A powered chair looks ahead with a small laser range sensor, whose narrow beam passes between the user's left shin and the footrest. It needs a holder on the left front upright.

1. Datum: the upright's axis, midway between two plates welded round it. x is forward, y towards the chair's middle, z up, in mm.
2. The upright is 32 in diameter. The plates' facing sides are 39 apart; each is 4 thick and reaches 23 from the axis towards the chair's middle. On that side the upright has a 3.8 hole at z 0.
3. The beam runs straight forward at y 49, z −18.
4. The sensor's body is 20 in diameter and 18 long, with a 24 flange in front; its lead leaves at the rear.
5. The shin may come to y 75, and will knock against the holder.
6. The aim must not turn round the upright. Dry use; ten a year.

Shins will hit this part, so I want something tough that needs no mould for ten pieces: PA12, sintered from powder and dyed black.

A block, 24 mm wide and 33 mm high, fits between the two plates with 3 mm to spare at each end. Its hollow matches the 32 mm upright. One screw through a deep pocket pulls it on. The hollow keeps the aim from tilting, and the screw alone keeps it from turning round the upright.

From the block a 12 mm thick frame spreads in front of the plates, 3 mm clear of their edges. It has two windows and reaches 72 mm to the rear.

The sensor sits in a 28 mm round nose with a 20.2 mm bore, on the beam's line. The nose is 20 mm long and open at the back for the lead; the sensor is glued in, with its flange against the front. The nose ends at y 63, 12 mm short of the shin's limit.

Square corners and sharp edges would cut a shin that knocks against them. So three of the frame's corners are rounded by 6 mm and the lower rear one by 18 mm. The edges of the frame's inner face, round the windows and the screw's pocket too, and the outer edges of the nose's two ends are rounded by 2 mm. That leaves the nose's front flat out to 28 − 2 × 2 = 24 mm, the full width of the sensor's flange.

The model, in build123d:

```python
"""Sensor bracket. A guard frame on the left upright, with the range sensor in its nose.

Here y points away from the chair's middle, so the brief's y 49 is -49.
"""

from build123d import *

FORE = (1, 0, 0)
TO_RIGHT = (0, -1, 0)
LOW = (Align.CENTER, Align.CENTER, Align.MIN)
UPRIGHT_D = 32
PLATE_T = 4
TIE_Z = (372, 415)
TIE_R = 23
STUB_L = TIE_Z[1] - TIE_Z[0] - PLATE_T
RANGER_AT = (-49, -18)


def toward(at, way, x=None):
    """The place at a point whose z axis points that way."""
    return Location(Plane(at, x_dir=x, z_dir=way))


face, (y, z) = -TIE_R - 3, RANGER_AT
with BuildPart() as nose:
    Cylinder(14, 20, align=LOW)
    fillet(nose.edges().filter_by(GeomType.CIRCLE), 2)  # leaves a flat of 24 for the sensor's flange
with BuildPart() as bracket:
    with BuildSketch(Plane.XZ.offset(-face)) as frame:
        Polygon((-72, 24), (-68, -42), (20, -42), (20, 24), align=None)
        fillet(frame.vertices().sort_by_distance((-68, -42))[1:], 6)
        fillet(frame.vertices().sort_by_distance((-68, -42))[0], 18)
        with Locations((-53, -7), (-31, -7)):
            RectangleRounded(16, 40, 6, mode=Mode.SUBTRACT)
    extrude(amount=12)
    with Locations((0, face, 0)):
        Box(24, 16, STUB_L - 6, align=(Align.CENTER, Align.MIN, Align.CENTER))
    Cylinder(UPRIGHT_D / 2, 2 * STUB_L, mode=Mode.SUBTRACT)
    with Locations(toward((0, face - 12, 0), TO_RIGHT)):
        CounterBoreHole(2.6, 5, 10)
    fillet(bracket.faces().sort_by(Axis.Y)[0].edges(), 2)  # shins knock against this face
    with Locations(toward((8, y, z), FORE)):
        add(nose.part)
        Hole(10.1)

result = bracket.part
```
